Each drive wheel of a 3 kg robot cleaner needs a tread that grips tile and low carpet. The acetal wheel is 19 mm wide, with a rim radius of 28 mm at the middle falling to 27.8 at the edges; round its middle runs a rib 3 mm wide and 0.85 mm high, broken by eight gaps of 22.5°. The axle runs 32 mm above the floor in a well 24 mm wide, the drive gives up to 0.35 N m, and a wheel carries about 12 N, or 250 N when a child steps on the robot; 100,000 are needed a year.

Axle height sets the outer radius at 32 mm, so the tyre is 4 mm thick on the rim. I mould it in TPU, which grips and wears well, directly over the finished wheel.

TPU does not bond to acetal, so shape must carry the torque. The plastic flows over the rib and into its eight gaps. At 0.35 N m the gap ends share about 0.35 / 0.0284 = 12 N over 20 mm², which is 0.6 MPa. The rib also stops the tyre from walking sideways.

The tread has two rows of 32 blocks, cut by grooves 2 mm wide and 1.5 mm deep. This leaves 2.5 mm of TPU over the rim and 1.65 over the rib. The rows are staggered by half a pitch, so a block in one row meets the floor as a groove passes in the other and the wheel runs more evenly. Each row narrows by 1° toward its edge, so each mould half forms one row and draws off sideways.

CAD program (build123d, mm):

```python
"""Tyre."""

import math
from build123d import *

DRAFT = 1
WHEEL_R = 32
WHEEL_W = 19
TYRE_T = 4
TREAD_BLOCKS = 32
TREAD_DEPTH = 1.5
TREAD_GAP = 2
TYRE_KEYS = 8


def polar(r, angle):
    return r * math.cos(math.radians(angle)), r * math.sin(math.radians(angle))


CUT = Mode.SUBTRACT


def outline(points):
    """A closed outline; a third number rounds that corner."""
    with BuildSketch() as sketch:
        Polygon(*[p[:2] for p in points], align=None)
        for p in points:
            if len(p) > 2:
                fillet(sketch.vertices().sort_by_distance((*p[:2], 0))[0], p[2])
    return sketch.sketch


def sector(r0, r1, a0, a1):
    with BuildSketch() as sketch:
        with BuildLine():
            for r in (r0, r1):
                ThreePointArc(polar(r, a0), polar(r, (a0 + a1) / 2), polar(r, a1))
            for a in (a0, a1):
                Line(polar(r0, a), polar(r1, a))
        make_face()
    return sketch.sketch


def prism(sketch, root, tip, taper=DRAFT):
    """The sketch at height root, narrowing toward tip, which may lie above or below."""
    way = (0, 0, math.copysign(1, tip - root))
    with BuildPart() as feature:
        extrude(sketch, abs(tip - root), dir=way)
        if taper:
            draft([f for f in feature.faces() if abs(f.normal_at().Z) < 0.5], Plane((0, 0, 0), z_dir=way), taper)
    return feature.part.moved(Location((0, 0, root)))


def turned(points):
    """A profile of (r, z) revolved about z, with its seam toward -y."""
    with BuildPart() as feature:
        with BuildSketch(Plane((0, 0, 0), x_dir=(0, -1, 0), z_dir=(-1, 0, 0))):
            add(outline(points))
        revolve(axis=Axis.Z)
    return feature.part


def wheel_rim():
    """The wheel's outside, with a broken rib that keys the tyre moulded over it."""
    r, half = WHEEL_R - TYRE_T, WHEEL_W / 2
    with BuildPart() as rim:
        add(turned([(0, -half), (r - 0.2, -half), (r, -1.5), (r + 0.8, -1.4), (r + 0.85, 0), (r + 0.8, 1.4), (r, 1.5), (r - 0.2, half), (0, half)]))
        with PolarLocations(0, TYRE_KEYS):
            add(prism(sector(r, r + 2, 90 / TYRE_KEYS, 270 / TYRE_KEYS), -2, 2, 0), mode=CUT)
    return rim.part


with BuildSketch() as tread:
    Circle(WHEEL_R)
    with PolarLocations(WHEEL_R, TREAD_BLOCKS, 90 / TREAD_BLOCKS):
        Rectangle(2 * TREAD_DEPTH, TREAD_GAP, mode=CUT)
with BuildPart() as tyre:
    add(prism(tread.sketch, 0, WHEEL_W / 2))
    add(prism(tread.sketch, 0, -WHEEL_W / 2).rotate(Axis.Z, 180 / TREAD_BLOCKS))  # the second row is staggered
    add(wheel_rim(), mode=CUT)

result = tyre.part
```
